This is the underside of the right tail surface of a V-tailed drone. A servo inside the tail is changed through it.

x runs outward from the boom's axis, y aft.

- Extent: from the root joint at x = 90.3 to an end cap at x = 380. It meets an upper skin at nose and trailing edge.
- Section: symmetrical four-digit, 12.5% thick. Chord 138 mm at x = 90 and 122 mm at x = 380, with a straight trailing edge at y = 138.
- Bonded inside: ribs at x = 90–96 and x = 300, a servo frame at x = 181–261, y = 31–87, and a hinge strip.
- A flush, removable cover lies at x = 187–255, y = 31–81.
- The moving surface and its hinge eyes span x = 115.8–364.2. The hinge is at y = 98, with a nose radius of 5 mm.
- Air load on the tail: 24 N.
- Rain and sun; 150 a year; mass this far aft upsets the balance.

At 24 N the tail needs shape more than strength, and mass behind the wing has to be balanced by mass in the nose. I use polycarbonate only 0.9 mm thick, formed over a plug, trimmed on a router and painted. The ribs, the servo frame and the hinge strip hold it in shape.

Two openings are routed:
- The servo's opening is the cover's outline plus 0.8 mm all round, 69.6 × 51.6 mm. The gap lets the cover drop in without forcing, even after painting. The servo frame stiffens the opening's two ends and its rear edge.
- The recess for the moving surface starts at y = 91, 2 mm ahead of that surface's nose, and runs from x = 113.8 to 366.2, 2 mm past the hinge eyes.

At both ends the skin continues to the trailing edge, so upper and lower skins close the tail beside the moving surface.

The model, in FreeCAD:

```python
"""Right tail lower skin."""

import math
import FreeCAD as App
import Part
from FreeCAD import Vector

BUTT = 0.08  # half the adhesive line between upper and lower skin, at nose and trailing edge
SEAM = 0.8  # gap round a hatch
SKIN = 0.9
JOINT_GAP = 0.6
FLAP_CHORD = 40
FLAP_GAP = 7
FLAP_PLAY = 0.3
FLAP_MARGIN = 2
RUDDER_HORN_X = 240
RUDDER_HALF_L = 120
HORN_T = 1.9
KNUCKLE_T = 3
RUDDER_BAY = ((195, 247), (31, 81))
COVER_LAP = 8
RUDDER_KNUCKLES = [k * (HORN_T / 2 + RUDDER_HALF_L + FLAP_PLAY + KNUCKLE_T / 2) for k in (-1, 1)]
TAIL_ROOT_X = 90
TAIL_CAP_X = 380
TAIL_CHORDS, TAIL_FOIL = (138, 122), (0.125, 0)


def between(a, b, share):
    return a + (b - a) * share


def foil_point(share, chord, foil, side):
    """A point of a four-digit aerofoil with a blunt trailing edge; side is 1 above and -1 below."""
    thickness, camber = foil
    half = 5 * thickness * chord * (0.2969 * share ** 0.5 - 0.126 * share - 0.3516 * share ** 2 + 0.2843 * share ** 3 - 0.1036 * share ** 4)
    arch = (0.8 * share - share ** 2) / 0.16 if share < 0.4 else (0.2 + 0.8 * share - share ** 2) / 0.36
    return Vector(share * chord, camber * chord * arch + side * (half + share * SKIN + BUTT), 0)


def foil_line(edge_y, chord, foil, side, wall=0):
    """One side of an aerofoil from its nose aft, as (y, z), moved inward by a wall."""
    points = []
    for k in range(25):
        share = (1 - math.cos(math.pi * k / 24)) / 2
        run = (foil_point(share + 1e-4, chord, foil, side) - foil_point(max(share - 1e-4, 0), chord, foil, side)).normalize() if k else Vector(0, side, 0)
        inward = Vector(0, -side, 0) if k == 24 else Vector(run.y, -run.x, 0) * side
        points.append(foil_point(share, chord, foil, side) + inward * wall + Vector(edge_y, 0, 0))
    return points


def tail_station(x):
    """Leading edge, chord and aerofoil of the tail at a place along its span; the trailing edge is straight."""
    chord = between(*TAIL_CHORDS, (x - TAIL_ROOT_X) / (TAIL_CAP_X - TAIL_ROOT_X))
    return TAIL_CHORDS[0] - chord, chord, TAIL_FOIL


def spline(points):
    curve = Part.BSplineCurve()
    curve.interpolate(points)
    return curve.toShape()


def skin(ends, station_at, side):
    """The upper or lower skin between two places along the span."""
    sections = []
    for x in (between(*ends, k / 6) for k in range(7)):
        outside = [Vector(x, p.x, p.y) for p in foil_line(*station_at(x), side)]
        inside = [Vector(x, p.x, p.y) for p in foil_line(*station_at(x), side, SKIN)]
        sections.append(Part.Wire([
            spline(outside),
            Part.LineSegment(outside[-1], inside[-1]).toShape(),
            spline(inside[::-1]),
            Part.LineSegment(inside[0], outside[0]).toShape(),
        ]))
    return Part.makeLoft(sections, True, False)


def hinge_y(station):
    return station[0] + station[1] - FLAP_CHORD


RUDDER_HINGE = Vector(RUDDER_HORN_X, hinge_y(tail_station(RUDDER_HORN_X)), 0)


def rounded_cutter(x, y, radius):
    """A block through the skin, with its upright edges rounded."""
    block = Part.makeBox(x[1] - x[0], y[1] - y[0], 60, Vector(x[0], y[0], -30))
    return block.makeFillet(radius, [e for e in block.Edges if e.BoundBox.ZLength > 1])


def flap_cutter(hinge, knuckles):
    """The recess for a control surface."""
    reach = KNUCKLE_T / 2 + FLAP_MARGIN
    x = (hinge.x + knuckles[0] - reach, hinge.x + knuckles[-1] + reach)
    y = (hinge.y - FLAP_GAP, hinge.y - FLAP_GAP + 2 * FLAP_CHORD)
    return rounded_cutter(x, y, FLAP_MARGIN)


def cover_limits(bay):
    (inner, outer), chordwise = bay
    return (inner - COVER_LAP, outer + COVER_LAP), chordwise


def cover_cutter(bay):
    """The opening through which a servo is changed."""
    x, y = cover_limits(bay)
    return rounded_cutter((x[0] - SEAM, x[1] + SEAM), (y[0] - SEAM, y[1] + SEAM), 1.7)


TAIL_SKIN_X = (TAIL_ROOT_X + JOINT_GAP / 2, TAIL_CAP_X)
side = -1

sheet = skin(TAIL_SKIN_X, tail_station, side)
sheet = sheet.cut(flap_cutter(RUDDER_HINGE, RUDDER_KNUCKLES))
sheet = sheet.cut(cover_cutter(RUDDER_BAY))

result = sheet
Part.show(result)
```
